Three servo motors drive three concentric shafts in a robot's forearm through spur gears of module 2.5, and this case closes the gear room behind the elbow and carries the motors; 300 a year. Seen from behind, with the shaft axis as zero and angles from the right, the motors stand 160 mm out at −64° and 95 mm out at 207° and 42°, on faces 130 mm behind the joint, each with a 110 mm pilot, a 126 mm square flange and four M8 on 145 mm. The joint has a 330 mm spigot centred 15 mm below the shaft axis and M10 threads on a 368 mm circle round it, and a fork arm passes from 80 mm right and 216 mm below the axis. Each motor weighs up to 13 kg and is up to 220 mm long; the room holds grease, and the innermost shaft needs an adjustable end stop. A cable hanger of 4 mm sheet is held by two M6 screws on a face 112 mm left of the axis; they sit 232 mm below the axis, 20 and 45 mm behind the joint.

Gear mesh decides the accuracy: the play is 0.05 module, or 0.125 mm, so the three motor pilots must lie true to the shaft axis. One stiff casting in ductile iron holds them all, and the pilots are bored in relation to the 330 mm recess that centres the case on its joint.

At the joint the case is round; behind, it becomes a box that closely frames the three motor pads, but reaches 40 mm past them on the left, where two of the long screws run. The motors stand with 28 mm or more between their bodies, so each can be unscrewed alone, and a 104 mm opening lets its 85 mm pinion come out with it. The rear wall is at least 14 mm thick at the pads, which gives the M8 screws 13 mm of thread. The lower right corner is cut back and clears the fork arm by 6 mm.

Eight M10 screws hold the case, three of them long ones where the box is deepest. An M10 thread on the shaft axis takes the end stop, and two plugged holes fill and drain the room. It is cast in sand round a foam pattern, which needs no draft in the deep hollow.

The model, in CadQuery:

```python
"""Gear case. The origin lies on the elbow axis: the shaft axis is 250 above it, the joint 355 behind it. x points right, y forward and z up."""

from math import cos, radians, sin, tan
import cadquery as cq

FOREARM_UP = 250
STOCK = 3  # on cast faces that are machined
LEAD = 0.8  # lead-in of milled seats
EDGE = 0.5  # chamfer round the motor pads
PITCH = {3: 0.5, 4: 0.7, 5: 0.8, 6: 1, 8: 1.25, 10: 1.5, 12: 1.75, 16: 2, 20: 2.5, 24: 3}
TAP_DRILL = {3: 2.5, 4: 3.3, 5: 4.2, 6: 5, 8: 6.8, 10: 8.5, 12: 10.2, 16: 14, 20: 17.5, 24: 21}
CLEARANCE = {3: 3.4, 4: 4.5, 5: 5.5, 6: 6.6, 8: 9, 10: 11, 12: 13.5, 16: 17.5, 20: 22, 24: 25}
HEAD = {3: 5.5, 4: 7, 5: 8.5, 6: 10, 8: 13, 10: 16, 12: 18, 16: 24}  # ISO 4762
FORK_LEFT = 80
ELBOW_DRUM_R = 222
CASE_JOINT = -355
CASE_REAR = -485
CASE_Z = 235
CASE_PILOT = 330
CASE_OUTLINE = [(-196, 300, 24), (-188, 112, 24), (-48, 30, 24), (142, 42, 14), (142, 388, 30), (-50, 396, 60)]
MOTOR_ANGLES = {"roll": -64, "bend": 207, "flange": 42}
HANGER_X = -112
HANGER_Y = -400
WAYS = {  # outward direction and x of a face
    "left": ((-1, 0, 0), (0, -1, 0)),
    "right": ((1, 0, 0), (0, 1, 0)),
    "front": ((0, 1, 0), (-1, 0, 0)),
    "rear": ((0, -1, 0), (1, 0, 0)),
}


def facing(way, x=0, y=0, z=0):
    """A place on a face; its z points out of the metal."""
    out, across = WAYS[way]
    return cq.Location(cq.Plane((x, y, z), across, out))


def polar(radius, angle):
    return radius * cos(radians(angle)), radius * sin(radians(angle))


def circle(d, count, start=0):
    return [polar(d / 2, start + 360 * k / count) for k in range(count)]


def sketch(plane, corners):
    """A closed wire through corners (x, y), or (x, y, radius) where they are rounded."""
    points, ends = [cq.Vector(c[0], c[1]) for c in corners], []
    for before, p, after, corner in zip(points[-1:] + points, points, points[1:] + points[:1], corners):
        if len(corner) == 2:
            ends.append([(p.x, p.y)])
            continue
        a, b, r = (before - p).normalized(), (after - p).normalized(), corner[2]
        half = a.getAngle(b) / 2
        arc = (p + a * (r / tan(half)), p + (a + b).normalized() * (r / sin(half) - r), p + b * (r / tan(half)))
        ends.append([(v.x, v.y) for v in arc])
    wire = plane.moveTo(*ends[0][-1])
    for end in ends[1:] + ends[:1]:
        wire = wire.lineTo(*end[0])
        if len(end) > 1:
            wire = wire.threePointArc(end[1], end[2])
    return wire.close()


def spun(at, corners):
    """Revolves a sketch of (radius, z) about the z of a place."""
    return sketch(cq.Workplane("XZ"), corners).revolve(360, (0, 0), (0, 1)).val().moved(at)


def bore(at, d, depth):
    """A milled bore with its lead-in."""
    r = d / 2
    return spun(at, [(0, -depth), (r, -depth), (r, -LEAD), (r + LEAD, 0), (0, 0)])


def tapped(at, size, thread, depth=0):
    """A drilled hole with its thread."""
    r = TAP_DRILL[size] / 2
    depth = depth or thread + round(3 * PITCH[size])
    return spun(at, [(0, 0), (size / 2, 0), (size / 2, -thread), (r, -thread), (r, -depth), (0, -depth - r / tan(radians(59)))])


def port(at, wall):
    """A plugged hole by which a gear room is filled or drained."""
    return tapped(at, 10, 14, wall + 5)


MOTOR_SIDE = 126
MOTOR_PILOT = 110
MOTOR_SPOTS = circle(145, 4, 45)
MODULE = 2.5
PINION_TEETH = 32
WHEELS = {"roll": 96, "bend": 44, "flange": 44}
RECESS = 5
MOTOR_PADS = [polar(MODULE * (PINION_TEETH + WHEELS[axis]) / 2, a) for axis, a in MOTOR_ANGLES.items()]  # from the shaft axis
CASE_BOLTS = [((-28, 0, 28, 90, 125), 28, 22), ((165, 216, 255), 122, 11)]  # angles, grip and depth of the sinks
CASE_WALL = 14
CASE_PANEL = [(-191, 186, 2.4, 190), (-137, 82, 59.6, 150)]  # x, z, lean and length; sunk, round the corner
depth = CASE_JOINT - CASE_REAR

# Drum at the joint
case = cq.Workplane(
    obj=spun(
        facing("rear", 0, CASE_JOINT, ELBOW_DRUM_R),
        [(0, 0), (ELBOW_DRUM_R - 1, 0), (ELBOW_DRUM_R, 1), (ELBOW_DRUM_R - 1, 22, 5), (ELBOW_DRUM_R - 16, 48, 8), (0, 48)],
    )
)

# Box with its sunk panels
box = (
    sketch(cq.Workplane("XZ", origin=(0, CASE_JOINT - 40, 0)), CASE_OUTLINE)
    .extrude(depth - 42)
    .faces("<Y")
    .edges()
    .fillet(5)
)
for x, z, lean, length in CASE_PANEL:
    panel = cq.Workplane().box(10, 48, length).edges("|X").fillet(10)
    box = box.cut(panel.rotate((0, 0, 0), (0, 1, 0), -lean).translate((x, -446, z)))
case = case.union(box)

# Motor pads
pads = (
    cq.Workplane("XZ", origin=(0, CASE_REAR + 10, FOREARM_UP))
    .pushPoints(MOTOR_PADS)
    .rect(MOTOR_SIDE + 2, MOTOR_SIDE + 2)
    .extrude(10)
    .edges("|Y")
    .fillet(12)
    .faces("<Y")
    .edges()
    .chamfer(EDGE)
)
case = case.union(pads)

# Hanger pad
hanger = (
    cq.Workplane("YZ", origin=(HANGER_X, HANGER_Y + 13, 38.5))
    .rect(50, 63)
    .extrude(40)
    .edges("|X")
    .fillet(5)
)
case = case.union(hanger)

# Room for the fork arm
fork_room = sketch(
    cq.Workplane("XZ", origin=(0, CASE_JOINT + 5, 0)),
    [(FORK_LEFT - 6, -20), (FORK_LEFT - 6, 40, 6), (250, 40), (250, -20)],
).extrude(depth - 10)
case = case.cut(fork_room)

# Gear rooms
core_r = CASE_PILOT / 2 - STOCK
case = case.cut(spun(facing("rear", 0, CASE_JOINT, CASE_Z), [(0, -5), (core_r, -5), (core_r, 32, 10), (0, 32)]))
case = case.cut(
    spun(
        facing("rear", 0, CASE_JOINT, FOREARM_UP),
        [(0, 0), (130, 0), (128, depth - CASE_WALL, 8), (0, depth - CASE_WALL)],
    )
)
case = case.cut(
    cq.Workplane("XZ", origin=(0, CASE_REAR + depth - 28, FOREARM_UP))
    .pushPoints(MOTOR_PADS)
    .circle(104 / 2)
    .extrude(depth - 28 + 5)
)
case = case.cut(
    sketch(
        cq.Workplane("XZ", origin=(0, CASE_JOINT - 25, 0)),
        [(-165, 255, 15), (-165, 160, 15), (-120, 135, 15), (-40, 80, 15), (40, 80, 15), (40, 255, 15)],
    ).extrude(depth - 47)
)

# Screws of the joint
for angles, grip, sink in CASE_BOLTS:
    case = (
        case.copyWorkplane(cq.Workplane("XZ", origin=(0, CASE_JOINT - grip - sink, CASE_Z)))
        .pushPoints([polar(184, a) for a in angles])
        .cboreHole(CLEARANCE[10], HEAD[10] + 2, sink, grip + sink)
    )

# Bores and tapped holes
holes = [bore(facing("front", 0, CASE_JOINT, CASE_Z), CASE_PILOT, RECESS + 1)]
for x, z in MOTOR_PADS:
    holes.append(bore(facing("rear", x, CASE_REAR, FOREARM_UP + z), MOTOR_PILOT, 5))
    holes += [tapped(facing("rear", x + u, CASE_REAR, FOREARM_UP + z + v), 8, 26) for u, v in MOTOR_SPOTS]
holes += [tapped(facing("left", HANGER_X, HANGER_Y + y, 18), 6, 14) for y in (25, 0)]
for a in (156, 174, 181, 206, 231):  # spare, for hose brackets
    at = (
        facing("rear", 0, CASE_JOINT, ELBOW_DRUM_R)
        * cq.Location((0, 0, 0), (0, 0, 1), a)
        * cq.Location((ELBOW_DRUM_R - 8, 0, 35), (0, 1, 0), 60)
    )
    holes.append(tapped(at, 6, 10))
holes += [port(facing("right", 142, -440, FOREARM_UP), 14), port(facing("rear", -25, CASE_REAR + 2, 100), 20)]
holes.append(tapped(facing("rear", 0, CASE_REAR + 2, FOREARM_UP), 10, CASE_WALL - 2))  # shaft stop
for hole in holes:
    case = case.cut(hole)

result = case
```
